This part ties the feet of a front and a rear leg together on each side of a drone's landing gear. At each end it meets a coupling with a 32 mm shoulder and a spigot 22.1 mm across and 35 long, which has an M4 thread in its side 15 mm from the shoulder; the two shoulders face each other 506 mm apart, and the legs turn upward at points 642 apart. In a 3 g landing a stone under the middle may press up with 850 N, on wet or gritty ground, and 240 are needed a year.

The stone is what sizes it. Taken as a beam that is free to turn where the legs rise, it bends with 850 N × 642 mm / 4 = 136 N m. A 25 × 1.5 tube has a section modulus of 614 mm³, which gives 222 MPa, just under the 240 or so at which 6061-T6 yields. With a 1 mm wall it would be about 310 MPa, and the tube would stay bent.

So it is a plain length of 6061-T6 tube, sawn to 506 mm and butting on both shoulders, which take end loads.

The tube's own 22 mm bore is too tight for the spigots and not accurate enough. Both ends are therefore reamed to 7/8 inch (22.2 mm), 36 deep, which leaves 1.4 mm of wall where bending is small. One 4.5 mm hole at each end, 15 mm in, lets a screw hold the spigot.

CAD program (CadQuery, mm):

```python
"""Skid."""

import cadquery as cq

CLEAR = {3: 3.4, 4: 4.5, 5: 5.5, 6: 6.6, 8: 8.5}
LEG_D = 25
LEG_WALL = 1.5
LEG_START = 275
COUPLING_L = 22
SPIGOT_L = 35
SPIGOT_SCREW = 15
LEG_SOCKET_D = 25.4 * 7 / 8  # the tubes' ends are reamed to 7/8 inch
SKID_L = 2 * (LEG_START - COUPLING_L)

screw_holes = (
    cq.Workplane("XY", origin=(0, 0, LEG_D / 2))
    .pushPoints([(s * (SKID_L / 2 - SPIGOT_SCREW), 0) for s in (1, -1)])
    .circle(CLEAR[4] / 2)
    .extrude(-3)
)

skid = (
    cq.Workplane("YZ")
    .circle(LEG_D / 2)
    .circle(LEG_D / 2 - LEG_WALL)
    .extrude(SKID_L / 2, both=True)
    .faces(">X").workplane(origin=(0, 0, 0))
    .hole(LEG_SOCKET_D, SPIGOT_L + 1)
    .faces("<X").workplane(origin=(0, 0, 0))
    .hole(LEG_SOCKET_D, SPIGOT_L + 1)
    .cut(screw_holes)
)

result = skid
```
